Each end of a worn winch has a plastic cover, and the screws that hold cover and drum are reached through its end wall. A lid is wanted there that hire staff can take off in seconds. Datum: the end wall's outer face.

- The wall is 2 mm thick, with a central bore of 30.4 mm that has a 0.7 mm chamfer outside. Round it is a recess 73.4 mm across and 1.5 mm deep, whose floor is the datum: the cover's rim stands 1.5 mm above it.
- The lid hides three screw holes centred 34 mm from the axis, and should not stand out of the recess.
- It goes on by hand without tools, stays on through knocks, and comes off with a screwdriver pushed under its edge from a notch in the cover.
- Behind the bore turns a screw head 7.6 mm across, reaching to 3 mm below the datum. The drum itself starts at 6 mm.
- The chamber behind drains freely, so the lid need not be watertight.
- 400 a year, two on each winch.

Screws in the lid would only add more to lose, so it snaps in on an O-ring. I turn it from 6061 bar, as every feature is round, and anodise it. Metal edges also stand up to the screwdriver.

The plate is 73 mm across and 1.5 mm thick. It fills the recess flush, with 0.2 mm of play all round.

Behind it a 30 mm collar enters the bore. It carries a 27 × 2 O-ring, which stands 0.3 mm a side larger than the bore. The chamfer squeezes the ring in. Its groove lies from 1.2 to 3.4 mm deep, which is 0.2 mm wider than the ring. Pressing the lid in leaves the ring against the groove's outer side. A groove that started 0.8 mm deep would leave the ring's middle at 1.8 mm, 0.2 mm short of the back of the 2 mm wall, and only friction would be sure to hold the lid. From 1.2 mm, the ring's middle rests 2.2 to 2.4 mm deep, just behind the wall, and holds the lid there. Prising at the rim squeezes it back out.

The collar ends 4.4 mm deep, 1.6 mm short of the drum. It is hollowed to 25 mm across, up to 1.5 mm below the datum, so the screw head turns inside it with 1.5 mm to spare. The outer face has a shallow dish, 28 mm across and 1.4 mm deep.

The model, in build123d:

```python
"""End disc."""

from build123d import *

DISC_R, DISC_T, DISC_PILOT_R, DIMPLE_R, DIMPLE_DEPTH = 36.5, 1.5, 15, 14, 1.4
DISC_PILOT_L = 4.4
DISC_GROOVE = (13.5, -3.4, -1.2)  # deep enough to keep the O-ring's middle behind the cover's 2 mm wall


def chamfered(profile):
    """A turned profile (r, z) with its corners (r, z, chamfer) broken."""
    points = []
    for before, corner, after in zip(profile[-1:] + profile, profile, profile[1:] + profile[:1]):
        at = Vector(corner[:2])
        points += [at + (Vector(p[:2]) - at).normalized() * corner[2] for p in (before, after)] if len(corner) > 2 else [at]
    return [(p.X, p.Y) for p in points]


def section(profile):
    """The half section of a round piece about Z."""
    return Face(Wire.make_polygon([(r, 0, z) for r, z in chamfered(profile)]))


DIMPLE = [(DIMPLE_R, DISC_T), (DIMPLE_R - 8, DISC_T - DIMPLE_DEPTH), (0, DISC_T - DIMPLE_DEPTH)]
SNAP_R, SNAP_FROM, SNAP_TO = DISC_GROOVE
DISC_HOLLOW = 25
END_DISC = [(0, -DISC_T), (DISC_HOLLOW / 2, -DISC_T), (DISC_HOLLOW / 2, -DISC_PILOT_L), (DISC_PILOT_R, -DISC_PILOT_L, 0.4), (DISC_PILOT_R, SNAP_FROM),
            (SNAP_R, SNAP_FROM), (SNAP_R, SNAP_TO),
            (DISC_PILOT_R, SNAP_TO), (DISC_PILOT_R, 0), (DISC_R, 0), (DISC_R, DISC_T), *DIMPLE]
profile = END_DISC

with BuildPart() as piece:
    revolve(section(profile), Axis.Z)

result = piece.part
```
